A servo's gear train needs a lid that also carries the upper bearings and mounts the servo. Datum: joint face z = 0, output axis x = y = 0.
- Joint face 12 x 23.2 mm, y from 6 to -17.2. Locating ribs below: 10.48 mm wide, round ends centred at y = 0 and -11.2, 0.9 mm high.
- Ball bearing 8 x 2 mm, z = 7.8 to 9.8; 99 N. Shaft 5 mm passes out.
- Pin 1.2 mm at y = -6.1, tip at z = 9.6; 57 N. Its gear thrusts at z = 6.5.
- Output wheel 10.16 mm across, up to z = 6.35; pinion on the pin 3.24 mm.
- Stop a 1.6 mm lug, radius 5.08 mm, top at z = 7.7, 100 degrees each side of +y, at 0.34 N m.
- Screws 1.2 mm at x = ±4.7, y = 4.7 and -15.9, reaching z = 4.2.
- Frame face z = 1.8; two 2 mm screws 28.4 mm apart, centred on the body.
- 100,000 a year.

The bearing, the pin and the stops have to share one piece, and walls well under 1 mm have to carry them, so I injection mould it in PA6-GF30.

The gear room is 10.54 mm wide with round ends. That leaves 0.73 mm side walls and solid corners for the screws' 1 mm pilot holes. Above it a 10.44 mm well clears the output wheel, inside an 11.7 mm boss.

The bearing presses 0.04 mm tight against a shoulder that touches only its outer ring. The raised ring on the boss keeps 0.7 mm of roof over it. The pin's socket ends level with the top of the boss, so a round pip closes it with 1 mm of plastic. The socket's mouth opens to only 1.5 mm and leaves a flat thrust face for the gear.

The lug runs in a track cut above the well, whose ends are the stops. The tabs are 2.1 mm thick, with their holes slotted to the ends. The holes are 2.2 mm, which lets the two 2 mm screws take up 0.2 mm of error in their 28.4 mm pitch. Holes of 2 mm would leave them no clearance, and the 1 mm slots are too narrow to give any.

The part in build123d (millimetres):

```python
"""Top cover. The joint face is at z = 18 here, so every height is 18 mm more than in the brief."""

import math
from typing import NamedTuple
from build123d import *

CASE_W, CASE_L, CASE_R, LEAD_END_Y = 12, 23.2, 0.8, 6
CASE_Y = LEAD_END_Y - CASE_L / 2
DECK_Z = 18
SHOULDER_Z = 24.5
EDGE_R, SEAM_BREAK, ROOT_BLEND_R = 0.3, 0.1, 0.3
DRAFT = 0.5
SLOPE = math.tan(math.radians(DRAFT))
WALL = 0.9
FLOOR_R = 0.3
LEAD_IN = 0.3
GEAR_ROOM_W = 10.54
TAB_Z, TAB_T, TAB_SPAN, TAB_R, TAB_EDGE_R = 19.8, 2.1, 32.6, 1.8, 0.2
TAB_HOLE_PITCH, TAB_HOLE_D, TAB_SLOT_W = 28.4, 2.2, 1  # the holes clear 2 mm screws
DIMPLE_AT, DIMPLE_D, DIMPLE_DEPTH = (-4.1, 7.6), 0.8, 0.15
BOSS_D, BOSS_Z, BOSS_EDGE_R = 11.7, 28, 0.4
RING_D, RING_Z, RING_EDGE_R = 9.6, 28.6, 0.2
LOBE_W, LOBE_BLEND_R = 5.4, 1
PIP_D, PIP_Z, SHAFT_HOLE_D = 3, 29, 5.3
PIN_Y = -6.1
OVERTRAVEL = 10
SCREW_INSET = 1.3
SCREW_HOLE_D, PILOT_D, PILOT_L = 1.3, 1, 4.9
SCREWS = [(x * (CASE_W / 2 - SCREW_INSET), CASE_Y + y * (CASE_L / 2 - SCREW_INSET)) for y in (1, -1) for x in (1, -1)]


class Gear(NamedTuple):
    module: float
    teeth: int
    shift: float
    tip_d: float
    root_d: float
    thinning: float


def involute(angle):
    return math.tan(angle) - angle


def gear_pair(module, teeth, centres, shift, tips):
    """A pinion with that profile shift, and the wheel that meshes with it at those centres."""
    alpha = math.radians(PRESSURE_ANGLE)
    working = math.acos(module * sum(teeth) * math.cos(alpha) / (2 * centres))
    both_shifts = (involute(working) - involute(alpha)) * sum(teeth) / (2 * math.tan(alpha))
    return (Gear(module, teeth[0], shift, tips[0], 2 * (centres - ROOT_ROOM) - tips[1], BACKLASH / 3),
            Gear(module, teeth[1], both_shifts - shift, tips[1], 2 * (centres - ROOT_ROOM) - tips[0], 2 * BACKLASH / 3))


PRESSURE_ANGLE = 20
BACKLASH = 0.03
ROOT_ROOM = 0.08
THIRD_PINION, OUTPUT_WHEEL = gear_pair(0.3, (8, 32), -PIN_Y, 0.55, (3.24, 10.16))
FIRST_W, SECOND_W, THIRD_W, OUTPUT_W = 0.6, 0.8, 1.3, 2.2  # face widths
TIP_ROOM = 0.14
PIN_END_PLAY, SECOND_END_PLAY, OUTPUT_END_PLAY, WHEEL_GAP, CASE_GAP = 0.15, 0.1, 0.15, 0.2, 0.15
PIN_SEAT_Z = DECK_Z + CASE_GAP
BUSH_TOP_Z = PIN_SEAT_Z + FIRST_W + PIN_END_PLAY + WHEEL_GAP
THIRD_SEAT_Z = BUSH_TOP_Z + SECOND_W + SECOND_END_PLAY + OUTPUT_END_PLAY + WHEEL_GAP
OUTPUT_SEAT_Z = THIRD_SEAT_Z + THIRD_W + PIN_END_PLAY + WHEEL_GAP
CEILING_Z = OUTPUT_SEAT_Z + OUTPUT_W + OUTPUT_END_PLAY + CASE_GAP
PIN_D = 1.2
PIN_L = 12
PIN_Z = 15.6
PIN_PLAY = 0.01
PIN_END_ROOM = 0.4
LUG_W = 1.6
LUG_GAP = 0.1
BEARING_D = 8
BEARING_W = 2
BEARING_Z = 25.8
OUTER_RING_BORE = 7.2
SEAT_PRESS = 0.04
RING_RELIEF = 0.1
TRACK_Z = BEARING_Z - LUG_GAP + WHEEL_GAP
UP = (Align.CENTER, Align.CENTER, Align.MIN)
DOWN = (Align.CENTER, Align.CENTER, Align.MAX)
BEHIND = (Align.CENTER, Align.MAX)


def level(z):
    return Plane.XY.offset(z)


def case_plan(z):
    with BuildSketch(level(z), mode=Mode.PRIVATE) as plan:
        with Locations((0, CASE_Y)):
            RectangleRounded(CASE_W, CASE_L, CASE_R)
    return plan.sketch


def gear_room_plan(z, width):
    with BuildSketch(level(z), mode=Mode.PRIVATE) as plan:
        with Locations((0, CASE_Y)):
            SlotCenterToCenter(-2 * CASE_Y, width, rotation=90)
    return plan.sketch


well_d = OUTPUT_WHEEL.tip_d + 2 * TIP_ROOM
seat_r, seat_z = (BEARING_D - SEAT_PRESS) / 2, BEARING_Z + BEARING_W
with BuildPart() as cover:
    # Tabs
    with BuildSketch(level(TAB_Z)):
        with Locations((0, CASE_Y)):
            RectangleRounded(CASE_W, TAB_SPAN, TAB_R)
    extrude(amount=TAB_T, taper=DRAFT)
    fillet(cover.edges().group_by(Axis.Z)[-1], TAB_EDGE_R)
    # Gear house and skirt
    extrude(case_plan(TAB_Z), amount=SHOULDER_Z - TAB_Z, taper=DRAFT)
    fillet(cover.edges().group_by(Axis.Z)[-1], EDGE_R / 2)
    with BuildSketch(Plane.YZ):
        with Locations((CASE_Y, TAB_Z + TAB_T)):
            Rectangle(CASE_L + 2 * (ROOT_BLEND_R - SLOPE * TAB_T), 2 * ROOT_BLEND_R)
            with Locations((0, ROOT_BLEND_R)):
                with GridLocations(CASE_L + 2 * ROOT_BLEND_R, 0, 2, 1):
                    Circle(ROOT_BLEND_R, mode=Mode.SUBTRACT)
    extrude(amount=CASE_W / 2 - CASE_R / 2, both=True)
    extrude(case_plan(TAB_Z), amount=DECK_Z - TAB_Z)
    chamfer(cover.edges().group_by(Axis.Z)[0], SEAM_BREAK)
    # Output boss with the lobe of the gear pin, ring and pip
    with BuildSketch(level(SHOULDER_Z - EDGE_R)) as boss:
        Circle(BOSS_D / 2)
        with Locations((0, PIN_Y / 2)):
            SlotCenterToCenter(-PIN_Y, LOBE_W, rotation=90)
        fillet(boss.vertices().filter_by_position(Axis.Y, PIN_Y, PIN_Y / 2, inclusive=(False, False)).group_by(Axis.Y)[-1], LOBE_BLEND_R)
    extrude(amount=BOSS_Z - SHOULDER_Z + EDGE_R, taper=DRAFT)
    fillet(cover.edges().group_by(Axis.Z)[-1], BOSS_EDGE_R)
    with Locations((0, 0, BOSS_Z)):
        Cylinder(RING_D / 2, RING_Z - BOSS_Z, align=UP)
    fillet(cover.edges().group_by(Axis.Z)[-1], RING_EDGE_R)
    with Locations((0, PIN_Y, BOSS_Z)):
        Cylinder(PIP_D / 2, PIP_Z - BOSS_Z, align=UP)
    fillet(cover.edges().group_by(Axis.Z)[-1], EDGE_R)
    # Slotted mounting holes and the dimple
    with BuildSketch(level(TAB_Z)):
        with Locations((0, CASE_Y)):
            with GridLocations(0, TAB_HOLE_PITCH, 1, 2):
                Circle(TAB_HOLE_D / 2)
            with GridLocations(0, TAB_SPAN, 1, 2):
                Rectangle(TAB_SLOT_W, TAB_SPAN - TAB_HOLE_PITCH)
    extrude(amount=TAB_T, mode=Mode.SUBTRACT)
    with Locations((*DIMPLE_AT, TAB_Z + TAB_T)):
        Cone(DIMPLE_D / 2 - DIMPLE_DEPTH, DIMPLE_D / 2, DIMPLE_DEPTH, align=DOWN, mode=Mode.SUBTRACT)
    # Gear room, and the wells of the output gear and the third pinion
    with BuildPart(mode=Mode.SUBTRACT) as room:
        extrude(gear_room_plan(DECK_Z, GEAR_ROOM_W), amount=SHOULDER_Z - WALL - DECK_Z, taper=DRAFT)
        fillet(room.edges().group_by(Axis.Z)[-1], FLOOR_R)
    with BuildSketch(level(SHOULDER_Z - WALL - FLOOR_R)):
        Circle(well_d / 2)
        with Locations((0, PIN_Y)):
            Circle(THIRD_PINION.tip_d / 2 + TIP_ROOM)
    extrude(amount=CEILING_Z - SHOULDER_Z + WALL + FLOOR_R, mode=Mode.SUBTRACT)
    # Track of the stop lug; its ends are the stops
    with BuildSketch(level(CEILING_Z)):
        Circle(well_d / 2)
        with BuildSketch(mode=Mode.SUBTRACT):
            Rectangle(CASE_W, CASE_W, align=BEHIND)
            for side in (-1, 1):
                with Locations(Rot(0, 0, side * OVERTRAVEL) * Pos(0, -LUG_W / 2)):
                    Rectangle(2 * CASE_W, CASE_W, align=BEHIND, mode=Mode.INTERSECT)
    track = extrude(amount=TRACK_Z - CEILING_Z, mode=Mode.SUBTRACT)
    # Bearing seat with its lead-in, relieved over the inner ring, and the shaft's hole
    with BuildPart(mode=Mode.SUBTRACT):
        with Locations((0, 0, TRACK_Z)):
            Cone(seat_r + LEAD_IN / 2, seat_r, LEAD_IN, align=UP)
        extrude(track.faces().sort_by(Axis.Z)[-1], amount=LEAD_IN, mode=Mode.INTERSECT)
    with Locations((0, 0, CEILING_Z)):
        Cone(seat_r + LEAD_IN / 2, seat_r, LEAD_IN, align=UP, mode=Mode.SUBTRACT)
        Cylinder(seat_r, seat_z - CEILING_Z, align=UP, mode=Mode.SUBTRACT)
        Cylinder(OUTER_RING_BORE / 2, seat_z + RING_RELIEF - CEILING_Z, align=UP, mode=Mode.SUBTRACT)
        Cylinder(SHAFT_HOLE_D / 2, PIP_Z - CEILING_Z, align=UP, mode=Mode.SUBTRACT)
    # Socket of the gear pin, whose lead-in leaves a thrust face for the third gear's land, and the screws' pilot holes
    with Locations((0, PIN_Y, CEILING_Z)):
        Cylinder((PIN_D + PIN_PLAY) / 2, PIN_Z + PIN_L + PIN_END_ROOM - CEILING_Z, align=UP, mode=Mode.SUBTRACT)
        Cone(PIN_D / 2 + LEAD_IN / 2, PIN_D / 2, LEAD_IN, align=UP, mode=Mode.SUBTRACT)
    with Locations(*[(x, y, DECK_Z) for x, y in SCREWS]):
        Cylinder(PILOT_D / 2, PILOT_L, align=UP, mode=Mode.SUBTRACT)
        Cone(SCREW_HOLE_D / 2, PILOT_D / 2, LEAD_IN, align=UP, mode=Mode.SUBTRACT)

result = cover.part
```
